Three wires have to pass through the middle of a robot joint without touching its rotor, which spins at 2,250 rpm, and the part that shields them also carries the joint's slow output motion back to an encoder. Measured backward from the output face, it is bonded in a 10.02 mm bore over the first 21.5 mm, runs through the rotor's 11 mm bore from 38 to 102 mm, is steadied by a floating ball bearing of 10 mm bore from 102.4 to 106.4 mm, and ends at 110.4 mm together with the 10.02 mm bore of an encoder ring, whose face lies 1.2 mm further back. Silicone bushes, pressed 3 mm into both ends, keep the wires off the edges. The wires lie side by side, reaching 2.4 mm from their middle, in a coil that swings 1.4 mm off centre; their plugs measure 5.2 × 3 mm and must pass through, and 4,500 pieces are needed yearly.

Everything is decided between two diameters. The wires sweep a radius of 2.4 + 1.4 = 3.8 mm, so the bore is 7.8 mm; the plugs, 6 mm across their corners, pass easily. The outside is 9.99 mm, which slides into the floating bearing and leaves 0.5 mm all round inside the rotor. That gives a wall of 1.1 mm.

The load is only the drag of a small bearing, so stiffness and straightness count for more than strength. Steel pipe gives both in so thin a wall. Grade 304 needs no coating, which would upset the close fit.

Pipe is sawn to 110.4 mm, then turned and ground outside. One plain diameter over the whole length serves the bonded joint, the bearing and the encoder ring, and lets the piece be ground in one pass. Both outer edges are bevelled by 0.3 mm to lead into their bores. The inner edges are only deburred, as the silicone bushes cover them.

The model, in FreeCAD:

```python
"""Large cable tube.

Drawn on the axis of the joint's drive cartridge, with z = 0 where that seats in its link and +z toward the output.
The output face, from which the brief measures backward, is at z = 61.4.
"""

import math

import FreeCAD as App
import Part
from FreeCAD import Vector

JOINT_GAP = 0.5  # between two links
SNUG = 0.01
SPLINE_Z = 9
RING_T = 3
RETAINER_T = 5
ROTOR_BEARING = (15, 24, 5)  # 6802
TUBE_D, TUBE_BORE = 10, 7.8
STACK_Z = -4.5
WAVE_WASHER_GAP = 0.7
BRAKE_L = 13
SHIELD_T = 0.76
PILLAR_L = 7
READER_GAP = 1.3
RING_FACE = READER_GAP - SHIELD_T - PILLAR_L
GUARD_T = 1.2

# The sizes of one cartridge.
cup = (27.9, 45)  # length, room round it
roller = (30, 55, 10, 42.1, 3.8)  # crossed roller bearing: bore, outside, width, roller circle, roller
output = (62, 6, 52, 4, 8, 6.5)  # outside, thickness, bolt circle, screw, screws, the link's floor under the heads
stator = (60, 14, 4.5, 43, 1.8, 18)  # outside, stack, end winding, inside, bare rim, slots

cup_front = SPLINE_Z + cup[0]
roller_z = cup_front + RING_T
roller_front = roller_z + roller[2]
output_z = roller_front + RETAINER_T + JOINT_GAP + output[1]

stack_back = STACK_Z - stator[1]
wall_z = math.floor(stack_back - stator[2] - 1.2)
housing_back = wall_z - ROTOR_BEARING[2] - WAVE_WASHER_GAP
brake_back = housing_back - BRAKE_L
tube_back = brake_back + RING_FACE + GUARD_T

base = Vector(0, 0, tube_back)
length = output_z - tube_back

piece = Part.makeCylinder((TUBE_D - SNUG) / 2, length, base)
rims = [e for e in piece.Edges if isinstance(e.Curve, Part.Circle)]
piece = piece.makeChamfer(0.3, rims)
piece = piece.cut(Part.makeCylinder(TUBE_BORE / 2, length, base))

result = piece
Part.show(result)
```
